This spindle pulls a small conveyor's belt at up to 100 rpm. Positions are from the belt's centreline.

The belt is 152 mm wide and 1.8 mm thick and wraps half a turn, coming off a bed 16 mm above the axis. Inside it runs a V-guide, 5 mm wide at the root and 3 mm high. At rest each run is under 175 N. Ball bearings 12 x 21 x 5 mm, with inner rings 14.9 mm across, start at 78.5 mm on both sides, level with their housings' faces. On one side a toothed-belt pulley with a 12 mm bore and a 4 x 4 x 22 mm key sits between 104.7 and 133.5 mm. Its belt runs at 115 mm on a pitch radius of 22.3 mm.

Rated torque is 1.5 N m, the worst case 3.8 N m. Two shifts a day, dry, 2,000 a year.

Grip comes first. At 1.5 N m the belt pulls with 1.5 / 0.0169 = 89 N, so the runs carry 219 and 131 N, which asks for a friction coefficient of 0.16 over half a turn. The barrel is therefore diamond-knurled beside its groove.

The bed's height fixes the barrel at 32 mm. It is 155 mm long, which covers the belt and stays 1 mm off the housings. The groove, 6 mm wide at the mouth and 3.5 mm deep, gives the V-guide 0.5 mm a side. Shoulders of 14.5 mm touch only the bearings' inner rings.

The spindle is turned from C45 bar, its seats ground between centres, with a relief groove at each shoulder. One end runs on to 135 mm with a keyway. At 3.8 N m the toothed belt pulls with 171 N, 34 mm outside the bearing's middle: 5.8 N m, or about 38 MPa of bending in the 11.6 mm relief.

The part in CadQuery (millimetres):

```python
"""Drive spindle. The barrel is drawn plain: its diamond knurl, 0.25 deep, runs from 8 to 64 on each side of the belt's centreline, z = 0."""

from math import radians, tan
import cadquery as cq

SIDES = (-1, 1)
EDGE = 0.5
LEAD_IN = 0.4
GROOVE_W, GROOVE_FLOOR, GROOVE_H = 6, 3.6, 3.5
SPINDLE_D = 32
SPINDLE_L = 155
SHAFT_D, SHOULDER_D, SHOULDER_X, SHAFT_END_X = 12, 14.5, 78.5, 135  # the head plates' bosses end level with the shoulders, 2.5 from the belt's edges
SPINDLE_BEARING = (12, 21, 5, 14.9)
KEY_W = 4
KEY_L = 22
KEY_DEPTH = 2.5
KEY_X = 122
JOURNAL_X = SHOULDER_X + SPINDLE_BEARING[2]
RELIEF_W, RELIEF_D, CENTRE_D, CENTRE_ANGLE = 1, 11.6, 4, 60  # groove at each shoulder, centre hole
SEAT_D = SHAFT_D + 0.005


def turned(profile):
    """Revolves (radius, z) points about z."""
    return cq.Workplane("XZ").polyline(profile).close().revolve(360, (0, 0, 0), (0, 1, 0))


def point_length(d, angle):
    """The height of a drill's or a centre's cone."""
    return d / 2 / tan(radians(angle / 2))


def journal(driven=False):
    """A spindle's end from its tip to the barrel; the seat is ground to k5 for a 6801 bearing, the drive shaft to 12 h6."""
    r, end, seat, shaft = SPINDLE_D / 2, SPINDLE_L / 2, SEAT_D / 2, (SHAFT_D - 0.01) / 2
    if driven:
        tip = [(shaft - EDGE, SHAFT_END_X), (shaft, SHAFT_END_X - EDGE), (shaft, JOURNAL_X + 1), (seat, JOURNAL_X)]
    else:
        tip = [(seat - LEAD_IN, JOURNAL_X), (seat, JOURNAL_X - LEAD_IN)]
    return tip + [(seat, SHOULDER_X), (SHOULDER_D / 2, SHOULDER_X), (SHOULDER_D / 2, end), (r - EDGE, end), (r, end - EDGE)]


def spindle(driven):
    """The barrel with the V-guide's groove, both journals, and a centre hole in each end."""
    r, tip = SPINDLE_D / 2, journal(driven)[0][1]
    body = turned([(0, tip), *journal(driven), *[(x, -z) for x, z in reversed(journal())], (0, -JOURNAL_X)])
    body = body.cut(turned([
        (r - GROOVE_H, GROOVE_FLOOR / 2),
        (r, GROOVE_W / 2),
        (r, -GROOVE_W / 2),
        (r - GROOVE_H, -GROOVE_FLOOR / 2),
    ]))
    for s in SIDES:
        near, far = s * SHOULDER_X, s * (SHOULDER_X + RELIEF_W)
        body = body.cut(turned([(RELIEF_D / 2, near), (r, near), (r, far), (RELIEF_D / 2, far)]))
    for s, face in zip(SIDES, (JOURNAL_X, tip)):
        depth = point_length(CENTRE_D, CENTRE_ANGLE)
        body = body.cut(turned([(0, s * face), (CENTRE_D / 2, s * face), (0, s * (face - depth))]))
    return body


def keyway(middle):
    floor = SHAFT_D / 2 - KEY_DEPTH
    return cq.Workplane("YZ", origin=(floor, 0, middle)).slot2D(KEY_L, KEY_W, 90).extrude(SHAFT_D - floor)


result = spindle(driven=True).cut(keyway(KEY_X))
```
